Under a hospital ceiling two energy chains lie on their sides, and their moving runs need a 3,950 mm long shelf to slide on. A chain is 52 mm wide as it lies and 56 mm high, and weighs at most 5 kg per metre with its cables. Seven level steel arms, 30 mm wide, carry the shelf: the outer two 80 mm from its ends, the rest evenly between. Each has two M5 threads, 16 mm to either side of the chain's centre line. On the near side the chain bends away off the shelf; on the far side it must not wander off. There the chain's moving clip passes 10 mm above the sliding face, and a driving plate passes 34 mm from the centre line. 80 systems a year need one each.

The section is the same over nearly 4 m, so I extrude it in 6063 and saw it to length. It is a 66 x 6 mm strip with a kerb along the far edge, 4 mm wide and 8 mm high. The kerb stands 26.2 mm from the centre line, which leaves the chain 0.2 mm. Its top passes 2 mm under the clip, and its outside 3.9 mm from the driving plate.

The kerb also stiffens the strip, from about 1,190 to 2,810 mm⁴. Over the 632 mm between arms, 5 kg per metre then bend it by about 0.5 mm, even if each span is taken as free at its ends. The near edge is rounded by 2 mm, because the chain's bend rolls across it. Fourteen M5 screws are countersunk, since a proud head would catch the links. The strip is powder coated.

The model, in build123d:

```python
"""Tray ledge. The chains' centre line lies at x = 306, with the far side toward +x; the sliding face is at z = 6, and y = 0 is the middle of the length."""

import math
from functools import cache
from build123d import *

CLEARANCE = {3: 3.4, 4: 4.5, 5: 5.5, 6: 6.6, 8: 9, 10: 11, 12: 13.5}
SUNK_HEAD = 2.24  # times the thread's diameter
RAIL_LENGTH = 3950
CLAMP_COUNT = 7
TRAY_X = -2120
TRAY_FLOOR = 130
TRAY_HEIGHT = 88
TRAY_LIP = 32
TRAY_T = 6
CHAIN_DEPTH = 52
CEILING_CHAIN_X, CEILING_CHAIN_R = -2074, 130
KERB = (4, 8)
LEDGE_W = 66
TRAY_ARM_ROOT = 70
CHAIN_PLAY = 0.2
WAYS = {"+x": (1, 0, 0), "-x": (-1, 0, 0), "+y": (0, 1, 0), "-y": (0, -1, 0), "+z": (0, 0, 1), "-z": (0, 0, -1)}
CUT = Mode.SUBTRACT


def both(size, middle=0):
    return (middle - size, middle + size)


def grid(first, second):
    return [(a, b) for a in first for b in second]


def spread(count, first, last):
    return [first + (last - first) * k / (count - 1) for k in range(count)]


def spots(way, level, points):
    """Places on the plane at that level, given by the two other coordinates; their z points out along way."""
    k = "xyz".index(way[1])
    return [Location(Plane((*p[:k], level, *p[k:]), (0, 1, 0) if k == 0 else (1, 0, 0), WAYS[way])) for p in points]


def deeper(places, depth):
    return [at * Pos(0, 0, -depth) for at in places]


def rounded_path(points, closed):
    """Lines through the points; a point (a, b, radius) is rounded."""
    flat, ends = [Vector(p[0], p[1]) for p in points], []
    for k, p in enumerate(points):
        here = flat[k]
        if len(p) < 3 or not p[2]:
            ends.append((here, None, here))
            continue
        back, on = (flat[k - 1] - here).normalized(), (flat[(k + 1) % len(flat)] - here).normalized()
        half = math.radians(back.get_angle(on)) / 2
        reach = p[2] / math.tan(half)
        ends.append((here + back * reach, here + (back + on).normalized() * (p[2] / math.sin(half) - p[2]), here + on * reach))
    edges = []
    for k, (start, middle, end) in enumerate(ends):
        if middle is not None:
            edges.append(Edge.make_three_point_arc(start, middle, end))
        following = ends[(k + 1) % len(ends)][0]
        if (closed or k < len(ends) - 1) and (following - end).length > 1e-6:
            edges.append(Edge.make_line(end, following))
    return Wire(edges)


def outline(points, *voids):
    face = Face(rounded_path(points, True), [v if isinstance(v, Wire) else rounded_path(v, True) for v in voids])
    return face if face.normal_at().Z > 0 else -face


def prism(axis, span, section, mode=Mode.ADD, taper=0):
    """Extrudes a section, given in the two other coordinates, from one end of span to the other."""
    face = section if isinstance(section, Face) else outline(section)
    plane = {"x": Plane.YZ.offset(span[0]), "y": Plane.XZ.offset(-span[0]), "z": Plane.XY.offset(span[0])}[axis]
    way, face = Vector(WAYS["+" + axis]) * math.copysign(1, span[1] - span[0]), plane * face
    return extrude(face if face.normal_at().dot(way) > 0 else -face, abs(span[1] - span[0]), taper=taper, mode=mode)


def holes(places, diameter, depth, above=0):
    """Holes into the face; above clears what stands proud of it."""
    with Locations(*deeper(places, -above)):
        Cylinder(diameter / 2, depth + above, align=(Align.CENTER, Align.CENTER, Align.MAX), mode=CUT)


def clear(places, thread, depth, above=0):
    holes(places, CLEARANCE[thread], depth, above)


def sunk(places, thread, depth, above=0):
    """Clearance holes, countersunk for ISO 10642."""
    clear(places, thread, depth)
    head, hole = SUNK_HEAD * thread / 2, CLEARANCE[thread] / 2
    with Locations(*deeper(places, head - hole)):
        Cone(hole, head + above, head - hole + above, align=(Align.CENTER, Align.CENTER, Align.MIN), mode=CUT)


RAIL_END = RAIL_LENGTH / 2
TRAY_SCREWS = spots("-z", TRAY_HEIGHT - TRAY_T, grid([-TRAY_LIP / 2 - 2], spread(CLAMP_COUNT, 80 - RAIL_END, RAIL_END - 80)))
TRAY_RUNS = (CEILING_CHAIN_X - TRAY_X, CEILING_CHAIN_X + 2 * CEILING_CHAIN_R - TRAY_X)
LEDGE_KERB = TRAY_RUNS[1] + CHAIN_DEPTH / 2 + CHAIN_PLAY
LEDGE_X = (LEDGE_KERB + KERB[0] - LEDGE_W, LEDGE_KERB + KERB[0])
TRAY_ARMS = [Pos(0, at.position.Y, 0) for at in TRAY_SCREWS]
TRAY_ARM_SCREWS, LEDGE_SCREWS = (spots("+z", TRAY_T, grid(xs, [0])) for xs in ((TRAY_ARM_ROOT + 12, TRAY_FLOOR - 12), both(16, TRAY_RUNS[1])))


@cache
def make_tray_ledge():
    (near, far), kerb = LEDGE_X, TRAY_T + KERB[1]
    with BuildPart() as part:
        prism("y", both(RAIL_END), [(near, 0, 1), (far, 0, 1), (far, kerb, 1), (LEDGE_KERB, kerb, 1), (LEDGE_KERB, TRAY_T), (near, TRAY_T, 2)])
        sunk([arm * at for arm in TRAY_ARMS for at in LEDGE_SCREWS], 5, TRAY_T)
    return part.part


result = make_tray_ledge()
```
